You're designing the side plate of the trolley that carries the film up our wrapper's mast. Two per machine, 300 a year, the same plate left and right.

y runs rearward from the mast's front roller track, z up from the trolley's underside. The rear track is at y = 141. Each plate carries four 40 mm rollers on M6 screws. The carriage's mounting plate sits against its rear edge at y = 149. Sideways there are 10 mm between the chain's cover and the mast's lip. The trolley may be up to 245 mm high.

Film and carriage hang behind the mast and tilt the trolley with 115 N·m. The chain's bar takes two M6 screws at y = 34, z = 88 and 112; a sensor's target takes an M8 at y = 68, z = 165. Two adjustable glides with M8 studs steady each plate sideways.

Since the load lies nearly in the plate's own plane, a flat laser-cut plate of S235 will do. At 6 mm it leaves 4 mm of the sideways room as clearance and gives the rollers' M6 screws six full threads.

The plate is 245 mm high, with the rollers at z = 22 and 223. Over that 201 mm the tilt puts 115/0.201/2 = 286 N on each loaded roller.

The weight always tilts the trolley the same way. So only the lower front and upper rear rollers run on their tracks, with 0.1 mm of play, at y = 20.1 and 120.9. The other two stand 2 mm clear and act as keepers, which spares fitting four rollers to one mast.

The glides sit at z = 58 and 187, well apart. A window of 80 x 72 mm between them takes out 0.27 kg. Both plates get all holes, so there is one part to stock.

The part in CadQuery (millimetres):

```python
"""Trolley cheek, drawn flat: x runs rearward from 11 mm ahead of the mast's front roller track, y up from the trolley's underside."""

import cadquery as cq

CLEAR = {3: 3.4, 4: 4.5, 5: 5.5, 6: 6.6, 8: 9, 10: 11}
MAST_FRONT = 5
MAST_REAR = 155
MAST_T = 3
TROLLEY_L = 245
TROLLEY_T = 6
TROLLEY_REAR = 160
CHEEK_WINDOW = (80, 72)
CHEEK_WINDOW_AT = (100, 113)
ROLLER_D = 40
ROLLER_Z = 22
ROLLER_PLAY = 0.1
KEEPER_PLAY = 2  # the carriage's weight lays the lower rollers on the front flanges and the upper ones on the lips; the other four stand clear
FRONT_ROLLER_Y, REAR_ROLLER_Y = MAST_FRONT + 2 * MAST_T + ROLLER_D / 2, MAST_REAR - MAST_T - ROLLER_D / 2
ROLLERS = [(FRONT_ROLLER_Y + ROLLER_PLAY, ROLLER_Z), (FRONT_ROLLER_Y + KEEPER_PLAY, TROLLEY_L - ROLLER_Z), (REAR_ROLLER_Y - KEEPER_PLAY, ROLLER_Z), (REAR_ROLLER_Y - ROLLER_PLAY, TROLLEY_L - ROLLER_Z)]
PUCKS = ((100, 58), (100, TROLLEY_L - 58))
FLAG = (79, 165)
LINK_Z = 100
BAR_SCREWS = [(45, LINK_Z + v) for v in (-12, 12)]


def holes(d, places):
    return cq.Workplane("XY").pushPoints(places).circle(d / 2).extrude(TROLLEY_T)


window = (
    cq.Workplane("XY")
    .center(*CHEEK_WINDOW_AT)
    .rect(*CHEEK_WINDOW)
    .extrude(TROLLEY_T)
    .edges("|Z")
    .fillet(10)
)

result = (
    cq.Workplane("XY")
    .polyline([(17, 0), (TROLLEY_REAR, 0), (TROLLEY_REAR, TROLLEY_L), (17, TROLLEY_L)])
    .close()
    .extrude(TROLLEY_T)
    .edges("|Z and <X")
    .fillet(8)
    .cut(window)
    .cut(holes(6, ROLLERS))
    .cut(holes(8, PUCKS))
    .cut(holes(CLEAR[8], [FLAG]))
    .cut(holes(CLEAR[6], BAR_SCREWS))
)
```
